- Joins a pole-top fuse cutout to the crossarm and sets its lean: the insulator's top must tip 18° from vertical, away from the pole, so that a blown fuse tube falls by its own weight.
- Crossarm bracket: a horizontal flat with two vertical M10 bolts at 35 mm centres, in line away from the pole.
- Insulator: held at its middle by a steel band, 32 mm wide and 46 mm across outside. The part is joined to the band for good.
- Rubber sheds, 95 mm across, begin about 36 mm to each side of the band's middle. The crossarm bolts must clear them.
- Worst load: a line pulls 200 N, level and away from the pole, 242 mm below the crossarm flat.
- Yearly need: 20,000.
- Life: twenty years in the open, -30 to +40 °C.

The line's pull bends this part hardest at the bolt hole nearer the insulator. There a 40 x 6 mm bar with a 12 mm hole has 28 x 6 mm left: 200 N x 242 mm / 168 mm³ = 290 MPa. Mild steel of 235 MPa would yield, so it is S355.

- **Bend:** 18°, which turns the level crossarm flat into the insulator's lean. Its 15 mm inside radius is gentle, which suits steel that is to be galvanised.
- **Holes:** 12 mm at 35 mm centres, which gives the M10 bolts 2 mm of play.
- **Reach:** the nearer hole is 71 mm from the insulator's axis, 24 mm beyond the sheds' rims, so bolt head and washer clear the rubber.
- **Foot:** hollowed to the band's 23 mm outside radius, so the weld fillets run along a close joint.

A progressive die pierces, bends and parts it from strip. It is welded to the band before both are galvanised, so the zinc covers the weld.

CAD program (build123d, mm):

```python
"""Mounting strap. Its bend tilts the insulator forward in service, so that the tube falls by its weight.

Drawn with the insulator on its side: its axis is X, its top toward -X, the pole on the +Z side. The origin is the band's middle.
"""

from build123d import *

BAND_SEAT_D = 38
ZINC_ROOM = 0.15
BAND_W = 32
BAND_T = 4
BAND_R = (BAND_SEAT_D + ZINC_ROOM) / 2
STRAP_W, STRAP_T, STRAP_FOOT, STRAP_KNEE, STRAP_L, STRAP_ANGLE = 40, 6, 16, 36, 88, 18
STRAP_HOLE, STRAP_PITCH, STRAP_EDGE = 12, 35, 16


def at(frame, x=0, z=0, y=0):
    return (frame * Pos(x, y, z)).position


def xz(frame, x=0, z=0):
    return at(frame, x, z).X, at(frame, x, z).Z


def strip(points, radii, t, shift=0):
    """The edge view of bent strip, from a line and its bend radii; shift moves it to the line's left."""
    with BuildLine() as path:
        FilletPolyline(*points, radius=radii)
    with BuildSketch() as sketch:
        for edge in path.wire().order_edges():
            left, right = [[edge @ u + (edge % u).rotate(Axis.Z, 90) * (shift + s * t / 2) for u in (0, 0.5, 1)] for s in (1, -1)]
            with BuildLine():
                for side in (left, right):
                    Line(side[0], side[2]) if edge.geom_type == GeomType.LINE else ThreePointArc(*side)
                Line(left[0], right[0])
                Line(left[2], right[2])
            make_face()
    return sketch.sketch


STRAP_END = Pos(0, 0, STRAP_KNEE) * Rot(0, STRAP_ANGLE, 0) * Pos(0, 0, STRAP_L)

with BuildPart() as part:
    with BuildSketch(Plane.XZ):
        add(strip([(0, STRAP_FOOT), (0, STRAP_KNEE), xz(STRAP_END)], 3 * STRAP_T, STRAP_T))
    extrude(amount=STRAP_W / 2, both=True)
    fillet(part.faces().sort_by(Axis.Z)[-1].edges().sort_by(SortBy.LENGTH)[:2], 4)
    Cylinder(BAND_R + BAND_T, BAND_W, rotation=(0, 90, 0), mode=Mode.SUBTRACT)
    with Locations(*[STRAP_END * Pos(0, 0, -STRAP_EDGE - i * STRAP_PITCH) * Rot(0, 90, 0) for i in (0, 1)]):
        Hole(STRAP_HOLE / 2)

result = part.part
```
